The feeder's frame is open at the side and needs a removable plate, so that a fitter can reach springs, magnet and plugs. Neighbouring feeders slide past, so nothing may stand proud of it.

With x from the front face and heights from the sole, the frame has M3 threads, 7 mm deep, at (6, 115), (16, 34), (145, 6), (251, 9) and (251, 127).

The plate follows the frame's outline. Front edge: x = 0 from 41 to 140 mm high, x = 8 below that. Underside: 6 mm high from x = 8 to 58, then 0. Top: 140 mm high to x = 22, 121 to x = 68, 136 to x = 260. A 12 mm table rail enters from the front at a height of 20 mm and comes to rest with its axis at x = 13.

We build 300 a year, for dry rooms, and can't pay for a die.

With the outline given by the frame, the thickness is the main choice. The screws must sit flush, so the M3 holes are countersunk to 6.8 mm from a 3.4 mm bore. A 90° countersink is then (6.8 − 3.4) / 2 = 1.7 mm deep. Sheet of 2.5 mm leaves a 0.8 mm land under the head; 2 mm would leave only 0.3 mm.

A flat laser-cut blank of aluminium 5052-H32 needs no die. It is deburred after countersinking and left bare, which suits dry rooms.

The rail's notch is 12.6 mm high, 0.6 mm more than the rail, and ends at x = 19, where the rail's rear side comes to rest. The outer corner at the front of the underside has a 3 mm radius. Five screws hold the plate: two at the front, two at the rear and one in the long bottom edge.

The part in FreeCAD (millimetres):

```python
"""Near cover."""

import FreeCAD as App
import Part
from FreeCAD import Vector

LENGTH = 260
HEIGHT = 136
COVER_T = 2.5
POST_L, POST_H, BAY_END, BAY_H = 22, 140, 68, 121
BROW_H, NOSE_X, NOSE_R, CHIN_H, CHIN_END = 41, 8, 3, 6, 58
JAW_X, JAW_H, JAW_D, JAW_PLAY = 13, 20, 12, 0.6  # takes the front rail of the feeder table
WALL_SPOTS, BAR_SPOT = [(6, 115), (16, 34)], (145, 6)  # cover screws
CLEAR = {3: 3.4, 4: 4.5, 5: 5.5}
SINK = {3: 6.8, 4: 9}
PANEL_SCREW = 9
PANEL_SPOTS = [(LENGTH - PANEL_SCREW, h) for h in (PANEL_SCREW, HEIGHT - PANEL_SCREW)]
COVER_HOLES = [Vector(x, h, COVER_T) for x, h in (*WALL_SPOTS, BAR_SPOT, *PANEL_SPOTS)]


def corner(solid, x, y):
    """The upright edge at x, y."""
    return min(solid.Edges, key=lambda e: e.CenterOfMass.distanceToPoint(Vector(x, y, COVER_T / 2)))


def cut_jaw(solid):
    length, width = 2 * JAW_X + JAW_D, JAW_D + JAW_PLAY
    jaw = Part.makeBox(length, width, COVER_T, Vector(-length / 2, JAW_H - width / 2, 0))
    uprights = [e for e in jaw.Edges if e.BoundBox.ZLength > COVER_T / 2]
    return solid.cut(jaw.makeFillet(JAW_D / 2, uprights))


side = [(LENGTH, 0), (LENGTH, HEIGHT), (BAY_END, HEIGHT), (BAY_END, BAY_H), (POST_L, BAY_H), (POST_L, POST_H),
        (0, POST_H), (0, BROW_H), (NOSE_X, BROW_H), (NOSE_X, CHIN_H), (CHIN_END, CHIN_H), (CHIN_END, 0)]
outline = Part.makePolygon([Vector(x, y, 0) for x, y in side + side[:1]])
cover = Part.Face(outline).extrude(Vector(0, 0, COVER_T))
cover = cover.makeFillet(NOSE_R, [corner(cover, NOSE_X, CHIN_H)])
cover = cut_jaw(cover)

hole_r, sink_r = CLEAR[3] / 2, SINK[3] / 2
sink_depth = sink_r - hole_r  # 90 degree countersink
for spot in COVER_HOLES:
    cover = cover.cut(Part.makeCylinder(hole_r, COVER_T, spot - Vector(0, 0, COVER_T)))
    cover = cover.cut(Part.makeCone(hole_r, sink_r, sink_depth, spot - Vector(0, 0, sink_depth)))

result = cover
Part.show(result)
```
